The lid of an outdoor electrical box carries a foam strip, 8 mm wide and 4 mm thick, that needs a flat surface to close on at the front and at both sides. From the front wall's inner face, the strip's outer edge lies 3.5 mm back; at the sides it lies 358 mm from the middle, and the side walls' inner faces 363.5 mm. The strip should be pressed to 2.8 mm. Its rear run closes on a panel flange that begins 107.5 mm behind the front wall. Water outside the strip leaves through a 3.5 mm notch at the front of each side wall. The opening should stay large for service, and 300 are needed a year.

A seal works best on one unbroken plane, so I cut the front and both sides as a single U from 1.5 mm DC01. Three separate strips would leave joints under the foam.

The front bar is 12 mm wide. The foam covers it from 3.5 to 11.5 mm, and the free 3.5 mm outside becomes a gutter that leads to the notches. The side bars are 16 mm wide, which leaves 2.5 mm inside the foam and 5.5 mm outside for welding errors in the wide box. The opening stays 695 mm wide.

The arms end 107 mm behind the front wall, 0.5 mm short of the panel's flange, and the foam bridges that gap. Outside the foam, though, the gap stays open over 5.5 mm on each side, and water there can run through it into the box. I therefore ask the lid's designer for a 5.5 mm long piece of the same strip on each side, glued to the lid before it is fitted, over the gap and from the foam to the wall. Centred on the gap, its 8 mm width closes on 3.75 mm of the arm and as much of the flange. The inner corners have a 4 mm radius.

The seat is welded to the three walls with its top 2.8 mm below the lid, then coated with the box.

The part in build123d (millimetres):

```python
"""Lid seat. x runs forward, with the front wall's inner face at x = -89.5; y runs from the box's middle, and z up from the seat's underside."""

from math import acos, sin, tan
from build123d import *

BOX_FRONT = -88
BOX_Y = 365
BOX_T = 1.5
WALL_X = BOX_FRONT - BOX_T
TUB_Y = BOX_Y - BOX_T
SEAT_W = (12, 16)
SEAT_END = -197


def outline(points):
    """A face from corners (x, y) or (x, y, radius)."""
    edges, ends = [], []
    for k, corner in enumerate(points):
        p, before, after = (Vector(*q[:2]) for q in (corner, points[k - 1], points[(k + 1) % len(points)]))
        a = b = p
        if len(corner) > 2 and corner[2]:
            u, v = (before - p).normalized(), (after - p).normalized()
            half = acos(u.dot(v)) / 2
            a, b = p + u * corner[2] / tan(half), p + v * corner[2] / tan(half)
            edges.append(Edge.make_three_point_arc(a, p + (u + v).normalized() * corner[2] * (1 / sin(half) - 1), b))
        ends.append((a, b))
    edges += [Edge.make_line(b, a) for (_, b), (a, _) in zip(ends, ends[1:] + ends[:1]) if (a - b).length > 1e-6]
    face = Face(Wire(edges))
    return face if face.normal_at().Z > 0 else -face


def make_plate(corners, t, *holes):
    """A flat laser-cut piece: its outline, less the faces given."""
    with BuildPart() as part:
        extrude(outline(corners), t)
        for faces in holes:
            extrude(faces, t, dir=(0, 0, 1), mode=Mode.SUBTRACT)
    return part.part


front, side = WALL_X - SEAT_W[0], TUB_Y - SEAT_W[1]
half = [(WALL_X, TUB_Y), (SEAT_END + 0.5, TUB_Y), (SEAT_END + 0.5, side), (front, side, 4)]

result = make_plate(half + [(x, -y, *r) for x, y, *r in half[::-1]], BOX_T)
```
